A removable sheet-metal cover closes the rear electrical bay of a pipe crawler. This part keeps splashed water out between cover and deck. Lengths y run from the deck's rear edge, widths from the centreline.

- The cover's rim is 1.5 mm sheet. Outside it measures ±93 mm and runs from y = 28 to 324.
- Screwed down, the rim stops 2 mm above the flat deck.
- The bay's opening is ±90 mm wide, from y = 34 to 317.5, and must stay free. The next opening starts at y = 324.5.
- Four feet, 11 mm wide, stand directly on the deck outside the rim, centred at y = 52 and 318.5 on both sides.
- The cover is opened for service and must seal again with light pressure.

Light pressure and repeated opening call for soft foam. At 3 mm thick, it is squeezed by a third when the rim stops 2 mm above the deck. The feet set that squeeze, not the screws.

The gasket is one closed frame, laser cut, so no joint can leak. Outside it is 190 × 297 mm; inside it follows the bay's opening. That makes the sides 5 mm wide, with foam on both sides of the 1.5 mm rim. The ends are 6.5 and 7 mm wide, and the front one fills the whole strip between the two openings.

Foam under a foot would lift the cover. Beside each foot the outer 2 mm are therefore cut away, 2.5 mm past the foot or to the gasket's end, which allows for hand placing. There the frame is still 3 mm wide and ends flush with the rim's outer face.

The model, in build123d:

```python
"""Rear gasket."""

from build123d import *

X, Y, Z = Vector(1, 0, 0), Vector(0, 1, 0), Vector(0, 0, 1)
SIDES = (1, -1)
CUT = Mode.SUBTRACT
gasket_t = 3
rear_half = 93
rear_y = (28, 324)
rear_tabs = (52, 318.5)
tab_w = 11
tab_reach = 14
rear_bay = (90, 34, 317.5)


def span(middle, length):
    return (middle - length / 2, middle + length / 2)


def block(x, y, z, mode=Mode.ADD):
    with Locations((sum(x) / 2, sum(y) / 2, sum(z) / 2)):
        Box(abs(x[1] - x[0]), abs(y[1] - y[0]), abs(z[1] - z[0]), mode=mode)


def profile(plane, corners):
    """A polygon; a third number rounds that corner."""
    with BuildSketch(plane) as sketch:
        Polygon(*[c[:2] for c in corners], align=None)
        for u, v, radius in (c for c in corners if len(c) > 2):
            fillet(sketch.vertices().sort_by_distance((u, v, 0))[0], radius)
    return sketch.sketch


def prism(way, corners, ends, mode=Mode.ADD):
    """A section in (y, z), (x, z) or (x, y), extruded along X, Y or Z."""
    plane = Plane.YZ.offset(min(ends)) if way == X else Plane.XZ.offset(-min(ends)) if way == Y else Plane.XY.offset(min(ends))
    extrude(profile(plane, corners), abs(ends[1] - ends[0]), dir=way, mode=mode)


def rectangle(u, v, radius=None):
    return [(a, b, radius) if radius else (a, b) for a, b in ((u[0], v[0]), (u[1], v[0]), (u[1], v[1]), (u[0], v[1]))]


def gasket(half, ends, tabs, bay):
    prism(Z, rectangle(span(0, 2 * half + 4), (ends[0] - 0.5, ends[1] + 0.5), 1), (0, gasket_t))
    for s in SIDES:
        for y in tabs:
            block((s * half, s * (half + tab_reach)), span(y, tab_w + 5), (0, gasket_t), CUT)
    prism(Z, rectangle(span(0, 2 * bay[0]), bay[1:], 1.5), (0, gasket_t), CUT)


with BuildPart() as part:
    gasket(rear_half, rear_y, rear_tabs, rear_bay)

result = part.part
```
